A servo motor's shaft carries 24 N m of peak torque at up to 3,000 rpm, with 686 N pulling sideways 31 mm in front of the mounting face and 196 N along it either way; 6,000 a year. In front of that face the customer needs a 22 h6 end, reaching 55 mm out, with an 8 × 7 × 40 mm key centred at 31 mm and an M6 thread. Behind the face come a 30 mm lip seal (0 to 7 mm), a 30 mm bore bearing with a circlip in front (9 to 25 mm), a rotor pack with 36 mm bore, 5 mm key tab and a 2 mm plate at each end (30 to 84 mm), a 25 mm bore brake hub with a 6 × 6 × 14 mm key and circlip (85 to 101 mm), a 20 mm bore bearing (128.5 to 142.5 mm), and, from 143.5 mm, a magnet holder with an 11 mm 1:10 taper and M4 screw.

Every part has to slide on from one end or the other, so the diameters fall both ways from a single 40 mm shoulder between front bearing and rotor. That shoulder takes the forward thrust; the circlip groove in front of the bearing takes the rearward.

C45 is strong enough and can be hardened where the seal runs. At the inner end of the output keyway, bending of 686 × 20 mm and 24 N m of torque give about 28 MPa nominal. An R1.5 blend eases the step from 22 mm to the seal's land. The seal's lip is pushed on from the front and needs an edge of 27.5 mm or less, or it can catch and fold. So the land begins with a slope 1.25 mm high and 3 mm long, which starts at 27.45 mm; a lead-in of 0.5 mm would start at 28.95 mm.

It is turned from bar, keywayed, and ground between centres so that all seats run true. Plain mouths at the M6 and M4 holes would give it no centres to run on, so each has a 60° countersink, cut before grinding, 9.6 mm across at the M6 and 6.7 mm at the M4. Bearing seats are 0.012 mm over size for a press fit, and the rotor's seat is 36.05 mm. The hub's seat is 0.02 mm under, because that joint drives through its key. A long keyway 5 mm wide takes the rotor's tab. The tail ends in the taper, which centres the encoder magnet without play.

CAD program (OpenSCAD, mm):

```openscad
// Shaft.

$fn = 96;
eps = 0.01;

LEAD_IN = 0.5;
TAP_DRILL = [[4, 3.3], [6, 5]];
PITCH = [[4, 0.7], [6, 1]];
DRILL_POINT = 140;
CENTRE = [[4, 6.7], [6, 9.6]];  // across the 60 degree countersinks on which the shaft is ground
KEY_PRESS = 0.03;  // keyways P9
SEAL_D = 30;
SEAL_LEAD_IN = [1.25, 3];  // height and length of the slope that the seal's lip climbs
FRONT_BEARING = [30, 62, 16];  // 6206: bore, outside, width
FRONT_BEARING_Z = -9;
FRONT_BEARING_END_Z = FRONT_BEARING_Z - FRONT_BEARING[2];
CORE_Z = -32;
ROTOR_SEAT_D = 36;
ROTOR_PRESS = 0.05;
TAB_W = 5;
TAB_WAY_R = 15.5;
BALANCE_T = 2;
SHAFT_D = 22;
SHAFT_PLAY = 0.01;
SHAFT_L = 55;
COLLAR_Z = 7;
COLLAR_BLEND = 1.5;
SHAFT_CHAMFER = 1;
SHAFT_TAP_DEEP = 20;
OUTPUT_KEY = [8, 7, 40];
OUTPUT_KEY_DEEP = 4;
OUTPUT_KEY_Z = 31;
SEAL_LAND_D = SEAL_D - 0.05;
BEARING_PRESS = 0.012;
SHOULDER_D = 40;
FRONT_CLIP_GROOVE = 28.6;  // DIN 471 30 x 1.5
FRONT_CLIP_SLOT = 1.6;
HUB_CLIP_GROOVE = 23.9;  // DIN 471 25 x 1.2
HUB_CLIP_SLOT = 1.3;
HUB_CLIP_T = 1.2;
HUB_SEAT_D = 25;
HUB_PLAY = 0.02;
HUB_Z = -85;
HUB_L = 16;
HUB_KEY = [6, 6, 14];
HUB_KEY_DEEP = 3.5;
TAPER_Z = -143;  // encoder taper 1:10
TAPER_D = 11;
TAPER_L = 6;
TAPER = 0.1;
TAIL_TAP_DEEP = 11;
REAR_BEARING = [20, 47, 14];  // 6204
REAR_BEARING_Z = -128.5;

SHOULDER_Z = CORE_Z + BALANCE_T;
HUB_END_Z = HUB_Z - HUB_L;
HUB_CLIP_Z = HUB_END_Z + HUB_CLIP_T;  // the circlip lies sunk in the hub's end
TAIL_Z = TAPER_Z - TAPER_L;
ROTOR_SEAT = ROTOR_SEAT_D + ROTOR_PRESS;
FRONT_JOURNAL = FRONT_BEARING[0] + BEARING_PRESS;
REAR_JOURNAL = REAR_BEARING[0] + BEARING_PRESS;
HUB_JOURNAL = HUB_SEAT_D - HUB_PLAY;

function rise(length, degrees) = length * tan(degrees);

function drill_depth(size, tapped) = tapped + 3 * lookup(size, PITCH);

// A blind hole with the drill's point, entering at the origin along -z.
module drilled(d, deep) {
    rotate_extrude()
        polygon([[0, eps], [0, -deep - rise(d / 2, 90 - DRILL_POINT / 2)], [d / 2, -deep], [d / 2, eps]]);
}

// A blind thread and the tap drill's hole under it.
module tapped(size, deep) {
    drilled(lookup(size, TAP_DRILL), drill_depth(size, deep));
    translate([0, 0, -deep])
        cylinder(d = size, h = deep + eps);
}

// A 60 degree countersink at a thread's mouth, entering at the origin along -z.
module centre(size) {
    r = lookup(size, CENTRE) / 2;
    rotate_extrude()
        polygon([[0, eps], [0, -rise(r, 60)], [r, 0], [r, eps]]);
}

// From the free end to the shoulder, as [radius, z].
function shaft_front_line() =
    let (end = (SHAFT_D - SHAFT_PLAY) / 2, land = SEAL_LAND_D / 2, seat = FRONT_JOURNAL / 2)
    [
        [end - SHAFT_CHAMFER, SHAFT_L],
        [end, SHAFT_L - SHAFT_CHAMFER],
        for (i = [0 : 16])
            let (a = 90 * i / 16)
            [end + COLLAR_BLEND * (1 - cos(a)), COLLAR_Z + COLLAR_BLEND * (1 - sin(a))],
        [land - SEAL_LEAD_IN[0], COLLAR_Z],
        [land, COLLAR_Z - SEAL_LEAD_IN[1]],
        [land, FRONT_BEARING_Z + 1.2],
        [seat, FRONT_BEARING_Z + 0.2],
        [seat, FRONT_BEARING_END_Z],
        [SHOULDER_D / 2 - LEAD_IN, FRONT_BEARING_END_Z],
        [SHOULDER_D / 2, FRONT_BEARING_END_Z - LEAD_IN],
        [SHOULDER_D / 2, SHOULDER_Z]
    ];

// From the shoulder to the tail.
function shaft_rear_line() =
    let (seat = REAR_JOURNAL / 2, hub = HUB_JOURNAL / 2, core = ROTOR_SEAT / 2)
    [
        [core, SHOULDER_Z],
        [core, HUB_Z + 2 * LEAD_IN],
        [core - LEAD_IN, HUB_Z],
        [hub, HUB_Z],
        [hub, REAR_BEARING_Z + 0.3],
        [hub - 0.3, REAR_BEARING_Z],
        [seat, REAR_BEARING_Z],
        [seat, TAPER_Z + LEAD_IN],
        [seat - LEAD_IN, TAPER_Z],
        [TAPER_D / 2, TAPER_Z],
        [(TAPER_D - TAPER * TAPER_L) / 2, TAIL_Z]
    ];

// A circlip groove: diameter, rear flank, width.
module groove(d, z, w) {
    rotate_extrude()
        translate([d / 2, z])
            square([2, w]);
}

// A keyway along the shaft: floor's height, middle, length, width.
module keyway(floor_y, z, length, width) {
    translate([0, floor_y, z])
        rotate([-90, 0, 0])
            linear_extrude(width)
                hull()
                    for (s = [-1, 1])
                        translate([0, s * (length - width) / 2])
                            circle(d = width);
}

module shaft_keyways() {
    tab_start = CORE_Z + TAB_W / 2;
    tab_end = HUB_Z - TAB_W / 2;

    // Output key
    keyway(SHAFT_D / 2 - OUTPUT_KEY_DEEP, OUTPUT_KEY_Z, OUTPUT_KEY[2], OUTPUT_KEY[0] - KEY_PRESS);
    // Laminations' tabs
    keyway(TAB_WAY_R, (tab_start + tab_end) / 2, tab_start - tab_end, TAB_W);
    // Brake key
    keyway(HUB_SEAT_D / 2 - HUB_KEY_DEEP, (HUB_Z + HUB_CLIP_Z) / 2, HUB_KEY[2], HUB_KEY[0] - KEY_PRESS);
}

module shaft() {
    difference() {
        rotate_extrude()
            polygon(concat([[0, SHAFT_L]], shaft_front_line(), shaft_rear_line(), [[0, TAIL_Z]]));

        groove(FRONT_CLIP_GROOVE, FRONT_BEARING_Z, FRONT_CLIP_SLOT);
        groove(HUB_CLIP_GROOVE, HUB_CLIP_Z - HUB_CLIP_SLOT, HUB_CLIP_SLOT);

        shaft_keyways();

        translate([0, 0, SHAFT_L]) {
            tapped(6, SHAFT_TAP_DEEP);
            centre(6);
        }
        translate([0, 0, TAIL_Z])
            rotate([180, 0, 0]) {
                tapped(4, TAIL_TAP_DEEP);
                centre(4);
            }
    }
}

shaft();
```
